- Presses 1.75 mm filament against a driven wheel in a 3D printer's feeder, and opens by thumb for loading.
- Datum: the wheel's axis (x, y), and the base plate's top for heights.
- Wheel: 11 across. Filament runs along +y at x 6.4, height 5.
- Pivot: a sleeve 5 across and 8 long, at (15.5, -15.5), with a washer on top.
- Roller: a ball bearing, 5 x 11 x 5, to press at y 0, centred on the filament's height.
- Spring: 7 across, pushing along -y at x -12, height 5.7, from a seat at y 10. It gives 25 N at 19 long.
- A screw head, 5.7 across and 1.7 high, stands at (-15.5, -15.5).
- The filament's tip must find its way in unaided.
- 3,000 a year.

The lever's arms set the grip: the spring acts 27.5 from the pivot and the roller 15.5, so 25 N becomes 44 N on the filament. The handle runs on to x -30, where a thumb starts to open it with about 15 N. The spring pushes harder as it shortens, so the full 7 degrees, where the bar meets the wheel, take about 24 N.

A constant spring load calls for glass-filled nylon, moulded. The bar is 4.5 thick and 11 high. Its weakest place is the filament's eye, with about 33 MPa even without the 2.5 web that braces it.

The roller sits on a moulded post, 5.03 across, against a shoulder that touches only its inner ring; a screw in the post's end keeps it on. The hub is 7.6 high on the 8 mm sleeve, so the washer can't jam it. A funnel narrows from 6.4 to 4 and leads the filament in. A shallow recess clears the screw head, and another, 1.5 deep, holds the spring. Side pins in the mould form the eye and the spring's seat.

The part in OpenSCAD (millimetres):

```openscad
// Feeder lever. x and y run from the wheel's axis; z = 0 is the lever's underside, 0.2 above the base plate's top.
// FEED_PLANE, LEVER_Z and FEED_SPRING_Z count from the base plate's underside, 3 below its top.

$fn = 96;

DRAFT = 1;
FINE_DRAFT = 0.6;
STIFF_PILOT = 2.4;  // bore for a 2.9 thread-forming screw in glass-filled nylon
GRIP = 0.03;  // the roller's post is this much larger than the bearing's bore
BIG_MOTOR = [42, 31, 34];  // the feeder's motor: face, hole square, length
B685 = [5, 6.9, 11, 5];
FEED_PLANE = 8;
FILAMENT_D = 1.75;
EYE_D = 4;
EYE_MOUTH = 6.4;
WHEEL_D = 11;
FILAMENT_X = (WHEEL_D + FILAMENT_D) / 2;
ROLLER_X = FILAMENT_X + (FILAMENT_D + B685[2]) / 2;
PIVOT = BIG_MOTOR[1] / 2;
LEVER_Z = 3.2;
LEVER_H = 11;
HUB_H = 7.6;
SLEEVE_D = 5;
FEED_SPRING_X = -12;
FEED_SPRING_Y = [-9, 10];
FEED_SPRING_Z = LEVER_Z + LEVER_H / 2;
SEAT = 1.5;
FEED_SPRING_OUTER = 7;

pivot = [PIVOT, -PIVOT];
roller = [ROLLER_X, 0];
seat = FEED_SPRING_Y[0];
floor_z = FEED_PLANE - B685[3] / 2 - LEVER_Z;
eye = [FILAMENT_X, seat - 3, FEED_PLANE - LEVER_Z];
eps = 0.01;

function lean(length, draft = FINE_DRAFT) = length * tan(draft);

// Extrudes a convex outline from z = 0 to h, narrowing by the draft.
module pull(h, draft = DRAFT) {
    hull() {
        linear_extrude(eps) children();
        translate([0, 0, h - eps])
            linear_extrude(eps) offset(delta = -lean(h, draft)) children();
    }
}

// A rectangular rib or wall with draft, rooted at z = 0.
module rib(x0, x1, y0, y1, h) {
    pull(h) translate([x0, y0]) square([x1 - x0, y1 - y0]);
}

// A round boss with draft, rooted at z = 0.
module boss(at, d, h) {
    translate(at) cylinder(h = h, r1 = d / 2, r2 = d / 2 - lean(h, DRAFT));
}

// A moulded through hole: d across at the top, z = h, with a core pin's draft.
module cored(at, d, h) {
    translate([at[0], at[1], -eps])
        cylinder(h = h + 2 * eps, r1 = d / 2 - lean(h + eps), r2 = d / 2 + lean(eps));
}

// The filament's eye, along y, with a 60 degree lead-in from its mouth.
module filament_eye() {
    funnel = (EYE_MOUTH - EYE_D) / 2 / tan(30);
    translate(eye) rotate([-90, 0, 0]) rotate_extrude()
        polygon([
            [0, -10], [EYE_MOUTH / 2, -10], [EYE_MOUTH / 2, 0],
            [EYE_D / 2, funnel], [EYE_D / 2, 3 + SEAT + eps], [0, 3 + SEAT + eps]
        ]);
}

difference() {
    union() {
        // arm
        pull(floor_z - 0.3)
            polygon([
                [PIVOT - 5, -PIVOT + 2], [PIVOT + 4, -PIVOT + 2],
                [ROLLER_X + 4, 0], [ROLLER_X - 4, 0]
            ]);
        // web: stiffens the arm against the spring
        pull(2.5)
            polygon([
                [FEED_SPRING_X, seat - 1], [FEED_SPRING_X + 5, seat - 8],
                [PIVOT, -PIVOT - 4], [PIVOT, seat - 1]
            ]);
        boss(roller, 8.4, floor_z - 0.3);
        boss(pivot, SLEEVE_D + 5, HUB_H);
        rib(0, PIVOT + 3, seat - 3, seat + SEAT, HUB_H);
        rib(-30, PIVOT - 4, seat - 3, seat + SEAT, LEVER_H);
        // the roller's shoulder and post
        translate(roller) cylinder(h = floor_z, d = B685[1] - 0.2);
        translate(roller) cylinder(h = floor_z + B685[3], d = B685[0] + GRIP);
    }

    // clears a screw's head, so that only the filament stops the lever
    translate([-PIVOT, -PIVOT, -eps]) cylinder(h = 2 + eps, d = 9.2);

    cored(pivot, SLEEVE_D + 0.3, HUB_H);
    // for a thread-forming screw in glass-filled nylon: cored to STIFF_PILOT half way
    cored(roller, STIFF_PILOT + lean(floor_z + B685[3]), floor_z + B685[3]);

    filament_eye();

    // the spring's seat
    translate([FEED_SPRING_X, seat, FEED_SPRING_Z - LEVER_Z])
        rotate([-90, 0, 0]) cylinder(h = SEAT + eps, d = FEED_SPRING_OUTER + 0.4);
}
```
